- Job: the middle block of a hydraulic breaker, in which the piston runs and the oil is switched. x runs forward from its rear face.
- Piston, at its forward stop: 50 mm lands at x = 104 to 118 and 146 to 190, 42 mm tail, 44 mm front rod. It strikes 12 mm short of the stop and turns back 43 mm behind that.
- If it strikes nothing, oil must brake it before the stop.
- Seals on the front rod: two packings 44 x 54 x 7 mm and, ahead of them, a wiper 44 x 52 x 4.5 mm.
- Seal retainer: enters 42 mm from the rear, 68 mm across, then 65 mm.
- Valve sleeve: 35 mm across, 104 mm long, from the rear face. The back head covers that face to 86 mm above the piston's axis.
- Valve spool: runs in the sleeve; its 13 mm stem runs on in this block to x = 128 and goes back 14 mm.
- Tool bush: 60 mm across, enters 25 mm from the front (x = 293) and pushes back with 15 kN.
- Four 16 mm tie rods at ±36 mm.
- Two 6 mm dowels, pressed in 8 mm deep: 42 mm below the piston's axis at the rear, 42 mm above it at the front.
- Bracket keys: 30 x 80 mm, 12 mm deep, along both flanks at x = 244; flanks 100 mm apart.
- Two G1/2 hose ports on top.
- Oil to 170 bar. 800 a year.

Ground lands seal directly in this bore, so it needs a hard skin: 16MnCr5, milled, drilled and bored from solid, carburised and ground.

The grooves follow the piston. Return lies at 114 to 122 mm, the pilot at 128 to 136 and the lower chamber at 151 to 182. The lower land uncovers the pilot by 1 mm at the top of the stroke. From 182 to 190 mm a 50.1 mm pocket traps oil ahead of the land and brakes a blank blow.

The valve bore sits 58 mm up, 6.5 mm clear of the retainer's seat and with 10.5 mm of roof. Straight galleries run beside it, closed by taper plugs; beyond the plugs' threads the wall to the valve is 5.3 mm.

The key slots run lengthwise between the tie rods. They leave 7 mm over the lower chamber, where 170 bar gives 17 × 30 / 7 = 73 MPa. The bush bears on a hardened ledge at 268 mm.

The part in FreeCAD (millimetres):

```python
"""Cylinder. x runs forward from its rear face; u runs the same way from the back head's rear face, 92 mm behind."""

import FreeCAD as App
import Part
from FreeCAD import Vector
from math import radians, sqrt, tan

BODY = 100
HALF = BODY / 2
EDGE_CHAMFER = 1
DECK = 86  # top of the cylinder, over the valve
BACK_L = 92
CYL_L = 293
CYL_U = BACK_L
RETAINER_D, REAR_SPIGOT, SEAT_D, FRONT_SPIGOT = 68, 12, 60, 25  # seal retainer and upper bush centre the blocks on each other
DOWEL_D = 6
DOWEL_L = 16
DOWEL_V = 42
DOWEL_PRESS = 0.03
PAD_U, PAD_L, PAD_H, PAD_DEEP, PAD_R = 251, 18, 20, 4, 3.5  # stamping pad beside the ports
LEAD_ANGLE, LEAD = 20, 1  # the cones that squeeze O-rings into their bores
ROD_HOLE = 17
ROD_AT = 36
RODS = [(y, v) for y in (-ROD_AT, ROD_AT) for v in (-ROD_AT, ROD_AT)]
LAND_D = 50
SHANK_D = 44
CHAMBER_D = 60
RETAINER_SEAT, NOSE_SEAT_D, NOSE_SEAT_AT = 42, 65, 29.5  # the seat narrows past the drain hole, so no O-ring rubs over that
UPPER_CHAMBER = RETAINER_SEAT, 61
RETURN_GROOVE, PILOT_GROOVE, LOWER_CHAMBER = (114, 122), (128, 136), (151, 182)  # the pilot lies nearer to return, which drains what leaks into it
CUSHION_D, CUSHION_END = 50.1, 190  # the gap round the land meters the oil that brakes a blank blow
DRAIN_D, DRAIN_GROOVE = 57, (215, 223)  # keeps supply pressure off the packings
PACKING_D, PACKING_W, PACKINGS = 54, 8, (228, 241)
DUST_D, DUST_W, DUST_AT = 52, 5, 255
DRY_PLAY, RELIEF_D = 0.5, 49  # the bores stand clear of the piston where no oil reaches; ahead of the wiper, clear of its lip too
THRUST_AT = CYL_L - FRONT_SPIGOT  # the case-hardened ledge that the upper bush bears on
BLEED_AT = 38
VALVE_V, VALVE_D, VALVE_DEEP = 58, 35, 104
SLEEVE_FLOOR = 20
TANK_X, WORK_X, FEED_X = 33, 52, 71  # to return, to the upper chamber, from supply
PILOT_D = 13
SPOOL_TRAVEL = 14
SPOOL_L = 94
HOLD_D, HOLD_AT, HOLD_Y = 1.2, 5, 12  # once the pilot stem has gone back this far, supply through an orifice finishes the throw and holds it
GALLERY_D, GALLERY_Y, GALLERY_V, DROP_Y = 16.5, 31, 60, -19
OUT_PORT, IN_PORT, SIDE_PLUG = (120, -22), (149, 22), (TANK_X, -HALF, 61)
KEY_W = 30
KEY_H = 12
REAR_KEY = 336  # u: along the cylinder, it stops it pitching
SLOT_W, SLOT_DEEP, SLOT_R = KEY_W + 0.2, KEY_H + 1, 1
SLOT_CHAMFER, SLOT_RUN = 6.5, BODY  # room for the key's 5 mm fillet weld


class Drilling:
    """A line of a block's hole table. thread: diameter, pitch and depth; lead: mouth and angle of a cone."""

    def __init__(self, name, at, into, d, depth, thread=None, flat=False, reamed=False, lead=None):
        self.name = name
        self.at = at
        self.into = into
        self.d = d
        self.depth = depth
        self.thread = thread
        self.flat = flat
        self.reamed = reamed
        self.lead = lead


FORWARD, BACKWARD = Vector(1, 0, 0), Vector(-1, 0, 0)
DOWN, UP = Vector(0, 0, -1), Vector(0, 0, 1)
FROM_NEAR, FROM_FAR = Vector(0, 1, 0), Vector(0, -1, 0)
DRILL_POINT = 140
G_HALF, PORT_CONE = (20.955, 1.814, 17), (22.6, 15)  # ports: G1/2 with the O-ring cone of JIS B 2351
M10_FINE = (10, 1, 10)
M18_FINE = (18, 1.5, 15)
RETURN_X, PILOT_X, DRAIN_X = (sum(groove) / 2 for groove in (RETURN_GROOVE, PILOT_GROOVE, DRAIN_GROOVE))
BLEED_X = BLEED_AT - REAR_SPIGOT
HOLD_X = SLEEVE_FLOOR + SPOOL_TRAVEL + SPOOL_L - HOLD_AT
CYLINDER_HOLES = [  # the oil passages; their taper plugs are set with sealant
    *[Drilling("port", (x, y, DECK), DOWN, 19, 34, G_HALF, flat=True, lead=PORT_CONE) for x, y in (OUT_PORT, IN_PORT)],
    Drilling("supply to lower chamber", (LOWER_CHAMBER[0] + 9, IN_PORT[1] - 8, -HALF), UP, GALLERY_D, 116, M18_FINE),
    Drilling("supply gallery to valve", (FEED_X, IN_PORT[1], DECK), DOWN, GALLERY_D, 38, M18_FINE),
    Drilling("valve to upper chamber", (WORK_X, 0, -HALF), UP, GALLERY_D, 95, M18_FINE),
    Drilling("valve to return gallery", SIDE_PLUG, FROM_NEAR, 9, 40, M10_FINE),
    Drilling("pilot drop", (PILOT_X, 0, DECK), DOWN, 9, 50, M10_FINE),
    Drilling("pilot orifice", (PILOT_X, 0, DECK), DOWN, 5, 57),
    Drilling("return groove to port", (RETURN_X, DROP_Y, DECK), DOWN, 6, 66),
    Drilling("retainer drain plug", (BLEED_X, 0, DECK), DOWN, 9, 20, M10_FINE),
    Drilling("retainer drain", (BLEED_X, 0, DECK), DOWN, 6, 55),
    Drilling("packing drain", (DRAIN_X, DROP_Y, DECK), DOWN, 9, 66, M10_FINE),
    Drilling("supply gallery to holding orifice", (HOLD_X, HALF, VALVE_V), FROM_FAR, 9, HALF - HOLD_Y, M10_FINE),
    Drilling("valve bore", (0, 0, VALVE_V), FORWARD, VALVE_D, VALVE_DEEP, flat=True, lead=(VALVE_D + 2 * LEAD, LEAD_ANGLE)),
    Drilling("pilot bore", (0, 0, VALVE_V), FORWARD, PILOT_D, PILOT_X + 2, flat=True),
    Drilling("return gallery", (0, -GALLERY_Y, GALLERY_V), FORWARD, GALLERY_D, 140, M18_FINE),
    Drilling("supply gallery", (0, GALLERY_Y, GALLERY_V), FORWARD, GALLERY_D, 156, M18_FINE),
    Drilling("drain gallery", (CYL_L, -24, GALLERY_V), BACKWARD, GALLERY_D, 158, M18_FINE),
    *[Drilling("tie rod hole", (0, y, v), FORWARD, ROD_HOLE, CYL_L, flat=True) for y, v in RODS],
    *[Drilling("dowel hole", (x, 0, -way.x * DOWEL_V), way, DOWEL_D - DOWEL_PRESS, DOWEL_L / 2, reamed=True) for x, way in ((0, FORWARD), (CYL_L, BACKWARD))],
]
HOLD_ORIFICE = Drilling("holding orifice", (HOLD_X, HOLD_Y, VALVE_V), FROM_FAR, HOLD_D, HOLD_Y - PILOT_D / 2 + 1)
ring = RETAINER_D / 2
nose = NOSE_SEAT_D / 2
seat = SEAT_D / 2
LEAD_RUN = 1 / tan(radians(LEAD_ANGLE))
CYLINDER_REAR = [(ring + LEAD, 0), (ring, LEAD * LEAD_RUN), (ring, NOSE_SEAT_AT), (nose, NOSE_SEAT_AT + (ring - nose) * LEAD_RUN),
                 (nose, RETAINER_SEAT), (LAND_D / 2, RETAINER_SEAT)]
CUSHION = [(LAND_D / 2, LOWER_CHAMBER[1]), (CUSHION_D / 2, LOWER_CHAMBER[1]), (CUSHION_D / 2, CUSHION_END), (SHANK_D / 2, CUSHION_END)]
DRY_FROM = PACKINGS[0] + PACKING_W / 2  # the bore widens within the first packing's groove
CYLINDER_FRONT = [(SHANK_D / 2, DRY_FROM), *[((SHANK_D + DRY_PLAY) / 2, x) for x in (DRY_FROM, DUST_AT + DUST_W)], (RELIEF_D / 2, DUST_AT + DUST_W),
                  (RELIEF_D / 2, THRUST_AT), (seat, THRUST_AT), (seat, CYL_L - 1), (seat + 1, CYL_L)]
OIL_GROOVES = [(CHAMBER_D, a, b - a) for a, b in (UPPER_CHAMBER, RETURN_GROOVE, PILOT_GROOVE, LOWER_CHAMBER)]
SEAL_GROOVES = [(DRAIN_D, DRAIN_GROOVE[0], DRAIN_GROOVE[1] - DRAIN_GROOVE[0]), *[(PACKING_D, x, PACKING_W) for x in PACKINGS], (DUST_D, DUST_AT, DUST_W)]


def turn(outline):
    """Revolves an outline of (radius, x) about the x axis, solid to the axis."""
    points = [Vector(x, 0, r) for r, x in [*outline, (0, outline[-1][1]), (0, outline[0][1])]]
    face = Part.Face(Part.makePolygon([*points, points[0]]))
    return face.revolve(Vector(0, 0, 0), Vector(1, 0, 0), 360)


def groove_inside(body, grooves):
    for d, x, w in grooves:
        body = body.cut(Part.makeCylinder(d / 2, w, Vector(x, 0, 0), FORWARD))
    return body


def drill(body, holes):
    for hole in holes:
        at, into = Vector(*hole.at), hole.into
        body = body.cut(Part.makeCylinder(hole.d / 2, hole.depth, at, into))
        if hole.thread:
            body = body.cut(Part.makeCylinder(hole.thread[0] / 2, hole.thread[2], at, into))
        if hole.lead:
            (mouth, angle), d = hole.lead, hole.thread[0] if hole.thread else hole.d
            body = body.cut(Part.makeCone(mouth / 2, d / 2, (mouth - d) / 2 / tan(radians(angle)), at, into))
        if not (hole.flat or hole.reamed):
            point = hole.d / 2 / tan(radians(DRILL_POINT / 2))
            body = body.cut(Part.makeCone(hole.d / 2, 0, point, at + into * hole.depth, into))
    return body


def edges_along(solid, axis):
    return [edge for edge in solid.Edges if abs(edge.tangentAt(edge.FirstParameter).dot(axis)) > 0.999]


def block(length, top):
    """A block along x, with its long edges chamfered."""
    box = Part.makeBox(length, BODY, top + HALF, Vector(0, -HALF, -HALF))
    return box.makeChamfer(EDGE_CHAMFER, edges_along(box, Vector(1, 0, 0)))


def key_slots(x):
    """A slot in each flank, round-ended at the rear and open at the front."""
    start = x - SLOT_RUN / 2
    half_w = SLOT_W / 2

    def at(z, deep):
        return Vector(start, -HALF + deep, z)

    # half of the slot's section, from its middle to one side
    bend = SLOT_R * (1 - sqrt(0.5))
    side = Part.makePolygon([
        at(half_w - SLOT_R, SLOT_DEEP),
        at(0, SLOT_DEEP),
        at(0, 0),
        at(half_w + SLOT_CHAMFER, 0),
        at(half_w, SLOT_CHAMFER),
        at(half_w, SLOT_DEEP - SLOT_R),
    ])
    corner = Part.Arc(at(half_w, SLOT_DEEP - SLOT_R), at(half_w - bend, SLOT_DEEP - bend), at(half_w - SLOT_R, SLOT_DEEP))
    section = Part.Face(Part.Wire([*side.Edges, corner.toShape()]))

    end = section.revolve(at(0, 0), Vector(0, -1, 0), 180)
    run = section.extrude(Vector(SLOT_RUN, 0, 0))
    slot = end.multiFuse([run, run.mirror(Vector(0, 0, 0), Vector(0, 0, 1))]).removeSplitter()
    return [slot, slot.mirror(Vector(0, 0, 0), Vector(0, 1, 0))]


cylinder = block(CYL_L, DECK).cut(turn(CYLINDER_REAR + CUSHION + CYLINDER_FRONT))
cylinder = groove_inside(cylinder, OIL_GROOVES + SEAL_GROOVES)
cylinder = drill(cylinder, [*CYLINDER_HOLES, HOLD_ORIFICE])
for slot in key_slots(REAR_KEY - CYL_U):
    cylinder = cylinder.cut(slot)
pad = Part.makeBox(PAD_L, PAD_DEEP, 2 * PAD_H, Vector(PAD_U - CYL_U, -HALF, DECK - PAD_H))
pad = pad.makeFillet(PAD_R, edges_along(pad, Vector(0, 1, 0)))

result = cylinder.cut(pad)
Part.show(result)
```
